Between a robot's wrist motor and its forearm wheel there are two gear stages. You are designing the shaft that links them, running in oil.

Datum: the shaft's rear end, distances forward.
- 0 to 11 mm: ball bearing, 15 mm bore.
- 24 to 44 mm: hub of the driven wheel, bore 16.975 mm, with a keyway for a 5 × 5 × 16 key.
- 86 to 111 mm: forearm wheel, 121 teeth, module 1.5, 20°, on an axis 103.5 mm away.
- 116.3 to 130.3 mm: needle bearing for a 15 mm shaft, without an inner ring, at the bottom of a blind 21 mm bore. The bore's mouth, in the housing's wall, is at 114 mm.

Wheel and ball bearing are fitted at the bench. The shaft then slides forward into the needles, so nothing ahead of the teeth may block it. It should float by about 0.3 mm. Torque is 29 N m rated and 73 N m at peak, in both directions. We make 200 a year.

The centre distance leaves a 17-tooth pinion: 1.5 × (17 + 121) / 2 = 103.5 mm. Its root is only 21.75 mm across. A separate pinion on a 15 mm shaft would have about 1 mm of metal over its keyway, so I cut the teeth on the shaft itself.

The steel is 16MnCr5, turned, hobbed, case-hardened and ground. The hard case serves the teeth and also the 15 mm front end, which is the needles' raceway.

The teeth are 29 mm long for a 25 mm wheel, so they cover it wherever the shaft floats. A 20 mm collar ends 0.3 mm short of the needle bearing.

Behind the teeth a 21 mm shoulder stops the driven wheel. Its seat is 17.012 mm, a press fit of 0.037 mm that carries the torque, with the key as a backup. The rear end steps down to 15.012 mm for the ball bearing. That step is too low to seat the bearing: its chamfer leaves 0.5 mm of face, and the inner ring's rounded corner takes at least 0.6 mm. So the step lies at 12 mm, 1 mm clear of the bearing, and a steel spacer ring 13 mm long, 17.1 mm inside and 20 mm outside, goes on between wheel and bearing. The bearing is pressed home against the ring. The ring is a turned piece of its own, so the model below shows only the shaft.

At 73 N m the tooth force is 5.7 kN. The shaft's own bending, across the 21.75 mm root, is about 115 MPa. The teeth see far more: 5725 / (25 × 1.5 × 0.303), or about 500 MPa at their roots, and 200 MPa at rated torque. Case-hardened 16MnCr5 stands about 600 MPa when the load reverses, so the peak leaves a factor of only 1.2.

The model, in build123d:

```python
"""Intermediate shaft. It lies along z, which runs forward; its rear end, the brief's datum, is at z = -136."""

import math
from collections import namedtuple
from build123d import *

Flat = namedtuple("Flat", "side level outline stock open", defaults=[5, False])  # open: nothing else stands as high
Pocket = namedtuple("Pocket", "side level outline depth lead cored", defaults=[0, 0])  # lead: chamfer of a seat; cored: diameter as cast
Groove = namedtuple("Groove", "side level outline width depth")  # for an O-ring; outline: its middle line
Reamed = namedtuple("Reamed", "side level spots d depth")
Tapped = namedtuple("Tapped", "side level spots d depth pitch", defaults=[None])
EDGE = 0.5  # chamfer of turned edges and seats
Turned = namedtuple("Turned", "outside inside cuts gear key edge", defaults=[(), (), None, None, EDGE])
Gear = namedtuple("Gear", "module teeth z0 z1")
Key = namedtuple("Key", "width height length in_shaft in_hub")
Bearing = namedtuple("Bearing", "kind bore outside width grams")


def polar(radius, angle, a=0, b=0):
    return a + radius * math.cos(math.radians(angle)), b + radius * math.sin(math.radians(angle))


def grown(outline, by):
    return [(a, b, radius + by) for a, b, radius in outline]


def keyway(key, shaft, middle):
    run = (key.length - key.width) / 2
    return Pocket("+X", shaft / 2, [(0, middle - run, key.width / 2), (0, middle + run, key.width / 2)], key.in_shaft)


PRESS = 0.02
LIGHT_PRESS = 0.012
SMALL_SEAT = 55
BACKLASH = 0.1
PAST_REAMER = 0.5
PITCH = {3: 0.5, 4: 0.7, 5: 0.8, 6: 1, 8: 1.25, 10: 1.5, 12: 1.75, 16: 2}
KEY_5 = Key(5, 5, 16, 3, 2.3)
NEEDLE_BEARING = Bearing("sealed drawn cup needle bearing HK1514-RS", 15, 21, 14, 12)


def tight(d):
    """A shaft's seat for a bearing or a gear of that nominal bore: 0.012 mm larger, or 0.02 mm if the bore is over 55 mm."""
    return d + (PRESS if d > SMALL_SEAT else LIGHT_PRESS)


GEAR_CASE_REAR = -125
REAR_STEP = GEAR_CASE_REAR + 1  # clear of the ball bearing, which seats on a spacer ring between it and the wheel
MIDDLE_TEETH = Gear(1.5, 17, -52, -23)
MIDDLE_COLLAR = -20
MIDDLE_SHAFT = Turned([(tight(15), -136, REAR_STEP), (tight(17), REAR_STEP, -92), (21, -92, -52), (28.5, -52, -23), (20, -23, MIDDLE_COLLAR),
                       (NEEDLE_BEARING.bore, MIDDLE_COLLAR, -7)], (), [keyway(KEY_5, tight(17), -102)], MIDDLE_TEETH)  # the needles run on its hardened front end
WAYS = {"+X": (1, 0, 0), "-X": (-1, 0, 0), "+Y": (0, 1, 0), "-Y": (0, -1, 0), "+Z": (0, 0, 1), "-Z": (0, 0, -1)}
LOW = (Align.CENTER, Align.CENTER, Align.MIN)


def point(side, level, a=0, b=0):
    return Vector({"X": (level, a, b), "Y": (a, level, b), "Z": (a, b, level)}[side[1]])


def plane(side, level=0, a=0, b=0):
    """The plane across an axis at that level, facing that side."""
    return Plane(point(side, level, a, b), x_dir=(0, 1, 0) if side[1] == "X" else (1, 0, 0), z_dir=WAYS[side])


def on(side, level=0, a=0, b=0):
    return plane(side, level, a, b).location


def rim(outline):
    """The arcs (circle, start, sweep) on which a band round the outline's circles lies, counter-clockwise."""
    outermost = [max(outline, key=lambda c: polar(c[0], angle)[0] + polar(c[1], angle)[1] + c[2]) for angle in (k + 0.5 for k in range(360))]
    circles = [c for c, before in zip(outermost, outermost[-1:] + outermost) if c != before]
    leave = [math.degrees(math.atan2(q[1] - p[1], q[0] - p[0]) - math.acos((p[2] - q[2]) / math.dist(p[:2], q[:2]))) for p, q in zip(circles, circles[1:] + circles[:1])]
    return [(circle, leave[k - 1], (leave[k] - leave[k - 1]) % 360) for k, circle in enumerate(circles)]


def hull(outline, side="+Z", level=0):
    """The face that a band round the outline's circles encloses."""
    if len(outline) == 1:
        return Face(Wire.make_circle(outline[0][2], plane(side, level, *outline[0][:2])))
    arcs, edges, spot = rim(outline), [], lambda circle, angle: point(side, level, *polar(circle[2], angle, *circle[:2]))
    for (circle, start, sweep), (following, *_) in zip(arcs, arcs[1:] + arcs[:1]):
        edges += [Edge.make_three_point_arc(*(spot(circle, start + k * sweep / 2) for k in range(3))), Edge.make_line(spot(circle, start + sweep), spot(following, start + sweep))]
    return facing(Face(Wire(edges)), side)


def facing(face, side):
    return face if face.normal_at().dot(Vector(WAYS[side])) > 0 else -face


def prism(side, level, outline, height, draft=0, mode=Mode.ADD):
    """Extrudes an outline from a level toward a side."""
    extrude(hull(outline, side, level), amount=height, taper=draft, mode=mode)


def block(x0, x1, y0, y1, z0, z1, mode=Mode.ADD):
    with Locations((x0, y0, z0)):
        Box(x1 - x0, y1 - y0, z1 - z0, align=Align.MIN, mode=mode)


def thread_pitch(cut):
    return cut.pitch or PITCH[cut.d]


def machine(cuts):
    """Takes the machined features off the piece that is being built."""
    for cut in cuts:
        if isinstance(cut, Flat):
            prism(cut.side, cut.level, cut.outline, cut.stock, mode=Mode.SUBTRACT)
        elif isinstance(cut, Pocket):
            extrude(hull(cut.outline, cut.side, cut.level), amount=-cut.depth, mode=Mode.SUBTRACT)
            if cut.lead:
                (a, b, radius), = cut.outline
                with Locations(on(cut.side, cut.level, a, b) * Pos(0, 0, -cut.lead)):
                    Cone(radius, radius + cut.lead, cut.lead, align=LOW, mode=Mode.SUBTRACT)
        elif isinstance(cut, Groove):
            outer, inner = (hull(grown(cut.outline, way * cut.width / 2), cut.side, cut.level) for way in (1, -1))
            extrude(facing(Face(outer.outer_wire(), [inner.outer_wire()]), cut.side), amount=-cut.depth, mode=Mode.SUBTRACT)
        else:
            with Locations(*(on(cut.side, cut.level, *spot) * Rot(180, 0, 0) for spot in cut.spots)):
                Cylinder(cut.d / 2, cut.depth, align=LOW, mode=Mode.SUBTRACT)
                if isinstance(cut, Tapped):
                    Cylinder((cut.d - thread_pitch(cut)) / 2, cut.depth + 2 * thread_pitch(cut), align=LOW, mode=Mode.SUBTRACT)
                elif isinstance(cut, Reamed):
                    Cylinder(round(cut.d - 0.2, 1) / 2, cut.depth + PAST_REAMER, align=LOW, mode=Mode.SUBTRACT)


def contour(steps, inside=False, gear=None, edge=EDGE):
    """The (radius, z) corners of a row of steps, with their outer edges chamfered."""
    way, corners = -1 if inside else 1, []
    for k, (d, z0, z1) in enumerate(steps):
        for z, other, into in ((z0, k - 1, 1), (z1, k + 1, -1)):
            proud = not 0 <= other < len(steps) or way * (d - steps[other][0]) > 2 * edge
            pair = [(d / 2 - way * edge, z), (d / 2, z + into * edge)] if proud and not (gear and (z0, z1) == gear[2:]) else [(d / 2, z)]
            corners += pair[::into]
    return corners


def spin(corners, mode=Mode.ADD):
    """Revolves (radius, z) corners about z."""
    revolve(Face(Wire.make_polygon([(r, 0, z) for r, z in corners])), Axis.Z, mode=mode)


def to_axis(corners):
    return [(0, corners[0][1]), *corners, (0, corners[-1][1])]


def flank(module, teeth, radius, backlash=BACKLASH):
    """Half of an involute tooth's angle at a radius, in degrees; 20 degree teeth, radial under the base circle."""
    pitch, involute = module * teeth / 2, lambda angle: math.tan(angle) - angle
    base = pitch * math.cos(math.radians(20))
    return math.degrees((math.pi * module / 2 - backlash) / (2 * pitch) + involute(math.radians(20)) - involute(math.acos(min(base / radius, 1))))


def gear_face(gear):
    """A spur gear's outline at its lower face, with a tooth on +x."""
    pitch, edges = gear.module * gear.teeth / 2, []
    root, tip = pitch - 1.25 * gear.module, pitch + gear.module
    low = max(root, pitch * math.cos(math.radians(20)))
    spot = lambda radius, k, way: Vector(*polar(radius, 360 * k / gear.teeth + way * flank(gear.module, gear.teeth, radius)), gear.z0)
    for k in range(gear.teeth):
        for way in (-1, 1):
            edges.append(Edge.make_three_point_arc(*(spot(radius, k, way) for radius in (low, (low + tip) / 2, tip))))
            if low > root:
                edges.append(Edge.make_line(spot(root, k, way), spot(low, k, way)))
        edges += [Edge.make_line(spot(tip, k, -1), spot(tip, k, 1)), Edge.make_line(spot(root, k, 1), spot(root, k + 1, -1))]
    return facing(Face(Wire(edges)), "+Z")


def hub_keyway(key, bore, z0, z1):
    block(0, bore / 2 + key.in_hub, -key.width / 2, key.width / 2, z0 - 1, z1 + 1, Mode.SUBTRACT)


def turn(piece):
    """Builds a round piece: blank, teeth, bore, keyway, holes."""
    gear, outside = piece.gear, contour(piece.outside, False, piece.gear, piece.edge)
    if gear:
        tip, root = gear.module * (gear.teeth / 2 + 1), gear.module * (gear.teeth / 2 - 1.3)
        outside = [(root if abs(r - tip) < 1e-6 else r, z) for r, z in outside]
    spin(to_axis(outside))
    if gear:
        extrude(gear_face(gear), amount=gear.z1 - gear.z0)
    if piece.inside:
        spin(to_axis(contour(piece.inside, True, edge=piece.edge)), Mode.SUBTRACT)
    if piece.key:
        hub_keyway(piece.key, round(piece.inside[0][0]), *piece.inside[0][1:])
    machine(piece.cuts)


piece = MIDDLE_SHAFT

with BuildPart() as part:
    turn(piece)

result = part.part
```
